At ON this bar must lock a plug-in switch's cover and hold the box to its busway. Datum: the hub axis at the handle wall; x toward the busway, y up, z inward.

It rocks on an 8 mm post at (63, -38), between z 3 and 6.5. The hub's disc, radius 38, turns above it, with flats at 30 mm for OFF and 34 for ON. The cover catch has its foot at x -83.5, top at y -49, z 16 to 28, and leaves toward -x. The box's back, x 171.5 to 173, has a slot at y -52 to -9, z 92 to 97. The busway's edge lies 30 to 35 mm behind it, above y -25. A 3 mm bracket with a like slot lies against the back's outside, x 173 to 176.

With the cover open, a 12 mm wide finger below (-65, -63.5) must bar ON. An 11 N spring pulls toward -x at (25.8, -172). Allow 30 kg x 9.8 = 294 N on either hook. 2,000 yearly.

One lever does both jobs, so cover and busway cannot get out of step. It is 3 mm S355MC, laser cut, bent and zinc plated.

The disc's ON flat tips it 3.7 degrees. The ear, 150 mm from the pivot, drops 9.7 mm and overlaps the catch by 6.7 mm. At its tip 294 N gives 294 x 21.5 / 24 = 263 MPa. The tail's barb rises about 10 mm behind the busway's edge.

On the way to ON a disc of radius 38 tips the bar 7.6 degrees. The floor of the barb's notch then rises to about y -21, 4 mm into the busway's edge, so a mounted switch cannot be turned on; the ear also passes the catch by only 0.1 mm. The disc's designer is therefore asked to cut it to radius 35.5, which tips the bar 5.1 degrees and leaves 1.9 mm at the notch's floor and 1.2 mm at the ear. The bar is drawn to suit: the notch's far wall, at x 211, then passes the busway's edge by 1.4 mm, where 210 would leave 0.4 mm. That makes the barb 6 mm wide, and 294 N near its top gives 294 x 13 / 18 = 212 MPa.

The tail stands 90 mm inward of the bar. A pull of 294 N at that offset would put 735 MPa in the 24 mm wide web. A shoulder on the tail therefore meets the box's back after about 2.4 mm and takes the pull there. Pushed in at ON, the web alone yields at about 355 x 36 / 90 = 142 N, under half of the box's 294 N weight. The tail therefore has a second shoulder, from x 180 to 188 and up to y -11 at OFF. It passes the slot at OFF, and clears the bracket by 1.3 mm when the disc of radius 35.5 tips the bar furthest. At ON it meets the bracket outside the back after about 2 mm and takes the push there; this is to be tested. By then the web has about 3 x 210,000 x 1.5 x 2 / 90^2 = 233 MPa in it, and the shoulder bears 294 x 13 / 32 = 119 MPa, both under 355.

A spur ends 1.5 mm above the finger, with a lip that stops the finger beneath it. The long lower arm gives the spring 134 mm of leverage.

The model, in OpenSCAD:

```openscad
// Interlock bar. Rocked by the hub's disc: at ON its ear holds the cover and its tail holds the busway.
// x and y are the datum's, but z = 0 lies 6.2 mm inward of the handle wall, and z runs outward.

$fn = 96;
eps = 0.01;

PLATE = 3;
PIN_HOLE = 8.3;
OFF_FLAT = 30;
LEVER_Y = 2 * PLATE + 0.2;
BAR_PIVOT = [63, -38];
PAWL_PIVOT = [-65, -150];
LEVER_W = 16;
SPUR_A = -62;
TAIL_Y = 93;
TAIL_A = [-26, -50];
PULL_X = PAWL_PIVOT[0] + 1.5;
PULL_A = -172;
PULL_FITTED = 88;
EYE = 3;
EYE_SLACK = 0.65;
PULL_SPAN = PULL_FITTED + 2 * EYE_SLACK;  // between the holes that a tension spring hooks into

function tongue(x0, x1, length, r = 0) = [[x0, 0], [x1, 0], [x1, length, r], [x0, length, r]];

function unit(v) = v / norm(v);

// The arc that rounds corner p, between its neighbours a and c.
function corner(a, p, c, r) =
    let (
        u = unit(a - p),
        v = unit(c - p),
        half = acos(u * v) / 2,
        centre = p + unit(u + v) * r / sin(half),
        from = p + u * r / tan(half) - centre,
        start = atan2(from[1], from[0]),
        turn = sign(cross(v, u)) * (180 - 2 * half),
        n = ceil(abs(turn) * $fn / 360)
    )
    [for (i = [0:n]) centre + r * [cos(start + turn * i / n), sin(start + turn * i / n)]];

function xy(p) = [p[0], p[1]];

function rounded(outline) =
    let (n = len(outline))
    [for (i = [0:n - 1])
        let (p = outline[i], r = len(p) > 2 ? p[2] : 0)
        each r > 0
            ? corner(xy(outline[(i + n - 1) % n]), xy(p), xy(outline[(i + 1) % n]), r)
            : [xy(p)]];

// Extrudes an outline of [x, y] or [x, y, corner radius], with holes [x, y, d].
module pad(amount, outline, holes = []) {
    linear_extrude(amount)
        difference() {
            polygon(rounded(outline));
            for (h = holes)
                translate([h[0], h[1]])
                    circle(d = h[2]);
        }
}

// Bends a flange by 90 or -90 off the edge y = at of the turned sheet, along the outline's first side, and places its children on it.
module flange(turn, at, angle, t, outline) {
    centre = angle > 0 ? 2 * t : -t;
    side = angle > 0 ? -1 : 1;
    step = 360 / $fn;
    x0 = outline[0][0];
    x1 = outline[1][0];

    rotate([0, 0, turn])
        translate([0, at, centre]) {
            translate([x0, 0, 0])
                rotate([90, 0, 90])
                    linear_extrude(x1 - x0)
                        polygon([
                            [-eps, side * t],
                            [-eps, side * 2 * t],
                            for (a = [90:-step:0]) 2 * t * [cos(a), side * sin(a)],
                            [2 * t, -side * eps],
                            [t, -side * eps],
                            for (a = [0:step:90]) t * [cos(a), side * sin(a)]
                        ]);
            rotate([angle, 0, 0])
                translate([0, 0, -centre]) {
                    pad(t, outline);
                    children();
                }
        }
}

top = -OFF_FLAT;
low = -OFF_FLAT - LEVER_W;
x = PAWL_PIVOT[0];
eye = PULL_X + PULL_SPAN;
ear = 83;
knee = 153;
jog = TAIL_Y - LEVER_Y - 2 * PLATE;
t = TAIL_A[0];
b = TAIL_A[1];
spur = [[x - 12, low, 1.5], [x - 12, SPUR_A - 7, 1], [x - 6, SPUR_A - 7, 1],
        [x - 6, SPUR_A], [x + 1, SPUR_A, 1], [x + 1, low, 1.5]];

union() {
    pad(PLATE,
        [[-ear, top], [-ear, low], each spur, [-30, low, 20], [20, low - 5, 20], [49, low - 5, 5],
         [eye - 4, PULL_A + 10, 20], [eye - 4, PULL_A - 6, 2], [eye + 7, PULL_A - 6, 3],
         [74, low, 5], [141, low, 3], [146, b, 3], [knee, b], [knee, t], [57, t, 10], [46, top, 10]],
        [[BAR_PIVOT[0], BAR_PIVOT[1], PIN_HOLE], [eye, PULL_A, EYE]]);

    flange(90, ear, -90, PLATE, tongue(low, top, 17, 2));  // drops in front of the cover catch

    flange(-90, knee, -90, PLATE, tongue(-t, -b, jog))
        // The barb rises behind the edge of the busway's slot; plugged in at ON, the tip strikes the busway and the outer shoulder the bracket; pulled off at ON, the inner shoulder strikes the back.
        flange(0, jog, 90, PLATE,
            [[-t, 0], [-b, 0], [-b, 55, 2], [-t, 55, 2], [-t, 49, 1], [14 - t, 49, 2], [14 - t, 40, 2], [-t, 40, 1],
             [-t, 26, 1], [11, 26, 2], [11, 18, 2], [-t, 18, 1],
             [-t, 8.7], [4, 8.7, 2], [4, 0.7, 2], [-t, 0.7]]);
}
```
